Please design the left upright of a tall bathroom cabinet, 1785 mm high and 400 deep, standing on the floor. Heights are from the floor, depths from the front edge.

- Three fixed boards meet its inner face at heights 77.5, 739.5 and 1266. Their bolts screw 11 mm into 5 mm holes at depths 59 and 347; 8 mm dowels enter 10 mm at 91 and 315.
- Plinth dowels: depth 7.5, heights 19 and 51.
- The top's bolts and dowels come down at the same four depths, 7.5 mm outside the inner face. Dowels reach 20 mm; 15 mm cams catch the bolts 34 mm down.
- A 3 mm back slides in from above, front face at 385, reaching 5.5 mm past the inner face.
- Slide screws, 3.5 mm, 12 mm into the board: depths 54, 182, 342; heights 182, 397, 612. Each slide carries 55 N, 170 mm ahead of the front.
- Shelf pins, 5 mm: depths 65 and 353, heights 995.75 and 1522.25, movable 32 mm both ways.

6,000 a year.

Nearly everything here is a hole or groove in one face, so a flat board routed and bored on a CNC machine suits it. I use 15 mm MDF, painted white. The bolt holes are 12 mm deep and the dowel holes 11, which leaves at least 3 mm under the outer face, so nothing shows outside.

The back comes in from above, so its groove runs out at the upper end. It is 3.5 mm wide for the 3 mm sheet and 6 deep, which leaves 9 mm of board behind it.

At the upper end, 8 mm holes run 34 mm down for the bolts and 20 mm for the dowels. The cam bores open in the inner face, 12 mm deep.

Each shelf pin gets three 5 mm holes at 32 mm pitch, 9.5 deep. Slide screws get 2.5 mm pilots. The edges of both faces have a 0.5 mm chamfer.

The part in FreeCAD (millimetres):

```python
"""Left side."""

import FreeCAD as App
import Part
from FreeCAD import Vector

DEPTH = 400
HEIGHT = 1800
BOARD = 15
EASE = 0.5  # chamfer round both faces of every board
PLINTH_H = 70
FRONT_H, FRONT_GAP, DRAWERS = 213, 2, 3
SIDE_H = HEIGHT - BOARD
DRAWER_Z = [PLINTH_H + BOARD + FRONT_GAP + k * (FRONT_H + FRONT_GAP) for k in range(DRAWERS)]
DIVIDER_Z = DRAWER_Z[-1] + FRONT_H + FRONT_GAP
SHELF_PITCH = (SIDE_H - DIVIDER_Z) / 4  # four equal compartments
FIXED_SHELF_Z = DIVIDER_Z + 2 * SHELF_PITCH  # the middle shelf ties the sides
LOOSE_SHELF_Z = [FIXED_SHELF_Z - SHELF_PITCH, FIXED_SHELF_Z + SHELF_PITCH]
FIXED_Z = [PLINTH_H, DIVIDER_Z, FIXED_SHELF_Z]
SHELF_PLAY = 0.5
GROOVE_W = 3.5
GROOVE_DEEP = 6
BACK_Y = DEPTH - BOARD
DOOR_T = 22
PLATE_BACK = 37
BOX_H = 150
BOX_Z = 20
CABINET_RAIL_HOLES = [37, 165, 325]
SLIDE_Y, SLIDE_Z = BOARD + 2, BOX_Z + BOX_H / 2
GRID = 32
ROWS = [DOOR_T + PLATE_BACK, DOOR_T + PLATE_BACK + 9 * GRID]
DOWEL_ROWS = [ROWS[0] + GRID, ROWS[1] - GRID]
CAM_D = 15
CAM_BORE = 12
CAM_AXIS = BOARD / 2
BOLT_L, BOLT_HOLE, BOLT_PILOT, BOLT_DEEP = 34, 8, 5, 12
DOWEL_D, DOWEL_L, DOWEL_IN, DOWEL_ROOM = 8, 30, 10, 1
SUPPORT_D = 5
SUPPORT_DEEP = 9.5
LOOSE_D = 350
LOOSE_Y = BACK_Y - 2 * SHELF_PLAY - LOOSE_D
RECESS_Y = [(LOOSE_D + s * (ROWS[1] - ROWS[0])) / 2 for s in (-1, 1)]  # alike from both edges: the shelf fits either way round
RECESS_DEEP = 3
RAIL_PILOT = (2.5, 12.5)


def cross_joints(levels, rows):
    """Bolts or dowels from a side's face into the ends of the fixed boards, whose cams face down."""
    return [(y, z + CAM_AXIS) for z in levels for y in rows]


def face_holes(points, diameter, depth):
    """Cylinders going into the board from its inner face."""
    return [
        Part.makeCylinder(diameter / 2, depth, Vector(0, y, z), Vector(-1, 0, 0))
        for y, z in points
    ]


def end_holes(rows, diameter, depth):
    """Cylinders going down into the board from its top end."""
    return [
        Part.makeCylinder(diameter / 2, depth, Vector(-CAM_AXIS, y, SIDE_H), Vector(0, 0, -1))
        for y in rows
    ]


plinth_joints = [(BOARD / 2, (PLINTH_H + s * GRID) / 2) for s in (-1, 1)]
supports = [
    (LOOSE_Y + y, z + RECESS_DEEP - SUPPORT_D / 2 + k * GRID)
    for z in LOOSE_SHELF_Z
    for y in RECESS_Y
    for k in (-1, 0, 1)
]
rail_holes = [(SLIDE_Y + y, z + SLIDE_Z) for z in DRAWER_Z for y in CABINET_RAIL_HOLES]

# a board with the edges of both faces eased
side = Part.makeBox(BOARD, DEPTH, SIDE_H, Vector(-BOARD, 0, 0))
side = side.makeChamfer(EASE, [e for e in side.Edges if e.BoundBox.XLength < BOARD / 2])

# groove for the back
groove = Part.makeBox(2 * GROOVE_DEEP, GROOVE_W, SIDE_H, Vector(-GROOVE_DEEP, BACK_Y, 0))
side = side.cut(groove)

# holes in the inner face
side = side.cut(
    face_holes(cross_joints(FIXED_Z, ROWS), BOLT_PILOT, BOLT_DEEP)
    + face_holes(cross_joints(FIXED_Z, DOWEL_ROWS) + plinth_joints, DOWEL_D, DOWEL_IN + DOWEL_ROOM)
    + face_holes([(y, SIDE_H - BOLT_L) for y in ROWS], CAM_D, CAM_BORE)  # cams of the top joints
    + face_holes(supports, SUPPORT_D, SUPPORT_DEEP)
    + face_holes(rail_holes, *RAIL_PILOT)
)

# bolts and dowels from the top into the side's end
side = side.cut(
    end_holes(ROWS, BOLT_HOLE, BOLT_L)
    + end_holes(DOWEL_ROWS, DOWEL_D, DOWEL_L - DOWEL_IN)
)

result = side.removeSplitter()
Part.show(result)
```
